The rear bearing of a drone motor needs a seat that stays true when hot, and the two aluminium pieces round it need centring on each other. One part does both.

Zero is the joint between those pieces. Behind it, the base has a 60 mm bore, 12.5 mm deep, ending at a 57 mm shoulder. Ahead of it, the carrier has a 60 mm recess, 4.5 mm deep. The bearing is 55 mm outside and lies from 11.5 mm behind the joint to 1.5 mm ahead. It must slide lengthwise under a 150 N spring. The spring and a 54.8 mm shim lie in front of it, inside this part.

The bearing brings 1,650 N sideways at up to 3,800 rpm. The aluminium runs at 80 to 100 °C. The base stays on this part for good; the carrier must come off. Quantity is 100 a year.

Aluminium grows about twice as much as the bearing's steel, so a seat cut into it would loosen when hot. A C45 steel sleeve grows with the bearing. Its bore still opens by about 0.025 mm at 100 °C, as the hot aluminium eases its squeeze, but that is half of the 0.053 mm by which a seat in aluminium would loosen.

It is 60.09 mm outside where it sits in the base and is shrunk in. The 0.09 mm lasts for 0.09/(60 × 12.1 × 10⁻⁶) = 124 K, so to about 144 °C at nominal sizes. With both pieces at their tolerance limits, 0.019 mm of the grip is gone, and the 0.071 mm left lasts to about 118 °C. The aluminium reaches 100 °C, so such a pair still holds. With an outside of 60.07 mm it would come loose at 90 °C.

Over the last millimetre before the joint the outside tapers to 59.98 mm, and 4.4 mm stands out as a slip-fit pilot for the carrier, 0.1 mm short of its recess floor. The bore is turned to 55.07 mm, and shrinking closes it by 0.04 mm. It ends at 55.03 mm, a sliding fit for the bearing.

Bore, seat and pilot must share one axis, so all three are turned from tube in one chucking, before parting off.

The part in CadQuery (millimetres):

```python
"""Rear sleeve. Its front end stands out of the base, and centres it in the carrier.

Here z = 0 is the sleeve's rear end; the joint lies at z = 12.5, with the carrier toward +z.
SEAM_Z (the joint), BASE_Z and REAR_SLEEVE_Z are stations along the motor's axis, counted from another zero."""

import cadquery as cq

LEAD_IN, EDGE = 0.5, 0.3
REAR_BEARING = (30, 55, 13, 38.2)
REAR_SLEEVE_D = 60
REAR_SHRINK = 0.09  # holds to 118 C at the tolerance limits
REAR_HOUSING_D = REAR_BEARING[1] + 0.07  # shrinking closes it by 0.04
SEAM_Z = 13.5
BASE_Z = -8
BASE_PILOT_L = 4.4
NUT_ROOM_L = 9
BASE_SPIGOT_D = REAR_SLEEVE_D - 0.02
REAR_SLEEVE_Z = BASE_Z + NUT_ROOM_L
REAR_SLEEVE_L = SEAM_Z + BASE_PILOT_L - REAR_SLEEVE_Z


def half_section(corners):
    """The section of a turned piece from its corners: (diameter, z), or (diameter, z, chamfer)."""
    points = []
    for before, corner, after in zip(corners[-1:] + corners, corners, corners[1:] + corners):
        here = cq.Vector(corner[0] / 2, corner[1])
        if len(corner) == 2:
            points.append(here)
        else:
            points += [here + (cq.Vector(other[0] / 2, other[1]) - here).normalized() * corner[2] for other in (before, after)]
    return cq.Workplane("XZ").polyline(points).close()


outside, seam = REAR_SLEEVE_D + REAR_SHRINK, SEAM_Z - REAR_SLEEVE_Z
sleeve = half_section([
    (REAR_HOUSING_D, 0, LEAD_IN), (outside, 0, LEAD_IN), (outside, seam - 1), (BASE_SPIGOT_D, seam),
    (BASE_SPIGOT_D, REAR_SLEEVE_L, LEAD_IN), (REAR_HOUSING_D, REAR_SLEEVE_L, EDGE)]).revolve(360, (0, 0, 0), (0, 1, 0))

result = sleeve
```
